Behind the side panel of an outdoor charger sits a socket casing that rain can enter whenever the flap is open. This gasket keeps that water from running out between casing and panel into the electrics. Positions are from the socket's axis, X toward the wall and Y up.
- Casing rim, inner line: X −37 to 37, Y −68 to 61, with a side pocket that opens into it and reaches X −48.3 between Y 23.7 and 35.7.
- The rim is flat and 2.1 to 2.4 mm wide.
- It faces a flat land on the panel's back. Four screws pull the two together onto stops, which leave 1.4 mm between rim and land.
- Moving parts pass the rim on both sides, only 0.2 mm off the land. Inside, two shutters slide up and down: their flanks come to X ±36.5 and, when fully open, their ends to Y −67.9 and 60.9. Outside, a latch bar slides along X −39.9, between Y −56 and 21. The flap's hook swings in and out through the pocket, between Y 24.1 and 35.3 and as far as X −47.4.
- The casing is fitted by hand from behind, with the panel lying face down.
- Wet on one side for years, −30 to 50 °C.
- Quantity: 20,000 a year.

Box and pocket are one wet space, so a single ring goes round both, with an ear on one side for the pocket. There is no web between them to cut or to seal.

The ring runs from 0.3 to 2.4 mm outside the casing's inner line. It is 2.1 mm wide and lies wholly on the rim. A casing 0.3 mm off line still presses on 1.8 mm of it. At 2 mm thick it is squeezed by 0.6 / 2 = 30% when the casing meets its stops.

The moving parts leave no room for a ring that overhangs the rim. One 2.9 mm wide, from 0.3 mm inside the inner line to 2.6 mm outside it, would forgive a casing further off line, but it would reach 0.2 mm into the path of the fully opened shutters' ends. It would leave only 0.2 mm beside their flanks, 0.1 mm above and below the flap's hook and 0.3 mm beside the latch bar, too little for a ring stuck on by hand. The narrower ring leaves 0.4 mm beyond the shutters' ends, 0.8 mm beside their flanks, 0.7 mm above and below the hook and 0.5 mm beside the latch bar.

Closed-cell EPDM sponge suits a place that is often wet, because it doesn't soak up water and carry it across. It also closes under little force, which matters with only four screws round a rim of more than 400 mm.

Both faces are flat, so the ring is cut from self-adhesive sheet on a steel-rule die. Stuck to the panel first, such a thin ring keeps its shape while the casing is lowered onto it.

The part in OpenSCAD (millimetres):

```openscad
// Socket gasket.

$fn = 96;

POCKET_X = [-48.3, -41.2];  // room for the hook's swing
POCKET_Y = [23.7, 35.7];
CASE = 2.5;
SHUTTER_L = 32.5;
SHUTTER_TRAVEL = 32;
MEET_Y = -3.5;
BOX_X = 37;
BOX_HALF = SHUTTER_L + SHUTTER_TRAVEL;
BOX_Y = [MEET_Y - BOX_HALF, MEET_Y + BOX_HALF];
thick = 2;
eps = 0.01;

function about(size, middle = 0) = [middle - size / 2, middle + size / 2];

function grown(span, by) = [span[0] - by, span[1] + by];

module oblong(xs, ys, r) {
    offset(r = r)
        offset(delta = -r)
            translate([xs[0], ys[0]])
                square([xs[1] - xs[0], ys[1] - ys[0]]);
}

// All that rain can reach: the shutter box and the pocket of the flap's hook.
module box_line(more) {
    oblong(about(2 * (BOX_X + more)), grown(BOX_Y, more), 0.8 + more);
    oblong([POCKET_X[0] - more, 0], grown(POCKET_Y, more), 0.8 + more);
}

module outside() {
    box_line(CASE - 0.1);  // on the rim, clear of the latch bar
}

module inside() {
    box_line(0.3);  // clear of the shutters and the flap's hook
}

difference() {
    linear_extrude(thick)
        outside();
    translate([0, 0, -eps])
        linear_extrude(thick + 2 * eps)
            inside();
}
```
